Design the front cover of a spur gearbox that carries a robot's wheel; 4,000 a year. Datum: the mounting face on the motor's axis, z outward, y up.

The face follows a common pattern: 37 mm across, six M3 on a 31 mm circle (first at 0°, screws enter 3.5 mm), boss 12 × 6.5 mm at (0, −7). In that boss sits a flanged bush, 8.03 mm outside, 10 mm long with its 10 × 1 mm flange. It carries 127 N radially and 50 N outward.

Inside, fixed 2 mm pins at (−5.4, 6.9) and (4.7, 4.0) end at z = −2; the gears on them end at −8.5 and −4.3. The largest gear reaches 16.3 mm from the axis, between −8.75 and −4.75. The rear plate closes the box at z = −21 with a 34.5 mm spigot and three M2 threads at radius 14.7, at 90°, 210° and 330°. Grease must stay in.

A cup with a boss and inner posts, 4,000 times a year, suits a zinc die casting. The wall is 1.2 mm at the mouth and grows toward the front through 0.7° of draft outside and 1.5° inside. That leaves about half a millimetre round the largest gear.

The front is 3 mm thick, so the M3 screws find thread through all of it; their last half millimetre stays clear of the gear.

The bush's seat is finished to 8 mm H7 from inside. The bush is then pressed outward up to its flange, so the 50 N pull of the wheel seats it instead of pushing it out.

Two posts reach in to 0.25 mm from the gears. They limit end play, and their 2.05 mm blind holes steady the pins' free ends. The holes stop 1.2 mm short of the face, which keeps grease in. Three countersinks sink the M2 heads 0.2 mm below the face, so the bracket lies flat.

The model, in CadQuery:

```python
"""Gearbox housing."""

import math
import cadquery as cq


def polar(radius, angle, centre=(0, 0)):
    return centre[0] + radius * math.cos(math.radians(angle)), centre[1] + radius * math.sin(math.radians(angle))


def corner(a, b, opposite):
    """The angle between the sides a and b of a triangle."""
    return math.degrees(math.acos((a * a + b * b - opposite * opposite) / (2 * a * b)))


def lean(height, angle):
    return height * math.tan(math.radians(angle))


SUNK_HEAD = {2: (4.48, 1.3), 2.5: (5.6, 1.5), 3: (6.72, 2)}
CLEAR = {2: 2.2, 2.5: 2.7, 3: 3.4, 4: 4.3}  # clearance holes
GEARBOX_D, GEARBOX_L = 37, 22
OFFSET = 7  # 37 mm gearmotor face: shaft 7 off centre, boss 12 x 6.5, six M3 on a 31 circle
BOSS_D, BOSS_H, FACE_CIRCLE = 12, 6.5, 31
OUTPUT = (0, -OFFSET)
FACE_HOLES = [polar(FACE_CIRCLE / 2, 60 * k) for k in range(6)]
CASE_SCREWS = [polar(14.7, 90 + 120 * k) for k in range(3)]
CASE_SCREW_SINK = 0.2
FRONT_T, MOUTH_WALL = 3, 1.2
OUTER_DRAFT, INNER_DRAFT, CAST_FILLET = 0.7, 1.5, 0.4
FLANGE_T = 1
LEAD_IN = 0.3  # at the mouth of each seat and bore
FRONT_BUSH_D = 8
PIN_SEAT_Z = -1.2
PIN_SEAT_D = 2.05
POST_D = 4.4
HOUSING_FLOAT = 0.25
MODULE = 0.5
MOTOR_TEETH, STAGE_TEETH, FIRST_TEETH, SECOND_TEETH, OUTPUT_TEETH = 10, 12, 25, 30, 36
FIRST_SPAN = MODULE * (MOTOR_TEETH + FIRST_TEETH) / 2
SECOND_SPAN = MODULE * (STAGE_TEETH + SECOND_TEETH) / 2
THIRD_SPAN = MODULE * (STAGE_TEETH + OUTPUT_TEETH) / 2
SECOND_R = 6.2  # the second pin from the motor's axis
SECOND_ANGLE = corner(OFFSET, SECOND_R, THIRD_SPAN) - 90
SECOND_PIN = polar(SECOND_R, SECOND_ANGLE)
FIRST_PIN = polar(FIRST_SPAN, SECOND_ANGLE + corner(SECOND_R, FIRST_SPAN, SECOND_SPAN))
FIRST_Z = -16.8
SECOND_Z = -12.6
GEAR_W = 3
STAGE_W = 5.3
STAGE_L = GEAR_W + STAGE_W  # the first and the second gear are each pressed on the spigot of a stage pinion


def turned(points):
    """The solid whose half section has these corners (radius, z)."""
    return cq.Workplane("XZ").polyline(points).close().revolve(360, (0, 0, 0), (0, 1, 0))


def seat(d, depth):
    """The room of a bore that goes up from z = 0, with its lead-in."""
    return turned([(0, 0), (d / 2 + LEAD_IN, 0), (d / 2, LEAD_IN), (d / 2, depth), (0, depth)])


def drafted(d, z0, z1, draft):
    """A round boss of diameter d at z0 that narrows toward z1."""
    return turned([(0, z0), (d / 2, z0), (d / 2 - lean(abs(z1 - z0), draft), z1), (0, z1)])


MOUTH_Z = FLANGE_T - GEARBOX_L
MOUTH_R = GEARBOX_D / 2 - MOUTH_WALL
STAGES = [(FIRST_PIN, FIRST_Z), (SECOND_PIN, SECOND_Z)]
HOUSING_POSTS = [(pin, z + STAGE_L + HOUSING_FLOAT) for pin, z in STAGES]


def is_root(edge):
    """Whether the edge is the foot of the boss or of a post."""
    return (
        edge.geomType() == "CIRCLE"
        and 1 < edge.radius() < BOSS_D
        and -FRONT_T - 0.01 < edge.Center().z < 0.01
    )


def housing_blank():
    """The housing as cast, without holes."""
    front_r, floor_r = GEARBOX_D / 2 - lean(-MOUTH_Z, OUTER_DRAFT), MOUTH_R - lean(-MOUTH_Z - FRONT_T, INNER_DRAFT)
    housing = (
        turned([(0, 0), (front_r, 0), (GEARBOX_D / 2, MOUTH_Z), (MOUTH_R + 0.3, MOUTH_Z), (MOUTH_R, MOUTH_Z + 0.3), (floor_r, -FRONT_T), (0, -FRONT_T)])
        .edges("%CIRCLE")
        .filter(lambda e: e.Center().z > -FRONT_T - 0.1)
        .fillet(0.5)
        .union(drafted(BOSS_D, 0, BOSS_H, INNER_DRAFT).translate((*OUTPUT, 0)))
        .edges(">Z")
        .chamfer(0.5)
    )
    for pin, z in HOUSING_POSTS:
        housing = housing.union(drafted(POST_D + 0.6, -FRONT_T, z, INNER_DRAFT).translate((*pin, 0)))
    return housing.edges().filter(is_root).fillet(CAST_FILLET)


housing = (
    housing_blank()
    .cut(seat(FRONT_BUSH_D, FRONT_T + BOSS_H).translate((*OUTPUT, -FRONT_T)))  # H7
    .copyWorkplane(cq.Workplane("XY"))
    .pushPoints(FACE_HOLES)
    .hole(3, FRONT_T + 1)  # M3
    .copyWorkplane(cq.Workplane("XY"))
    .pushPoints(CASE_SCREWS)
    .cskHole(CLEAR[2], SUNK_HEAD[2][0] + 2 * CASE_SCREW_SINK, 90)
)
for pin, z in HOUSING_POSTS:
    housing = housing.cut(seat(PIN_SEAT_D, PIN_SEAT_Z - z).translate((*pin, z)))

result = housing
```
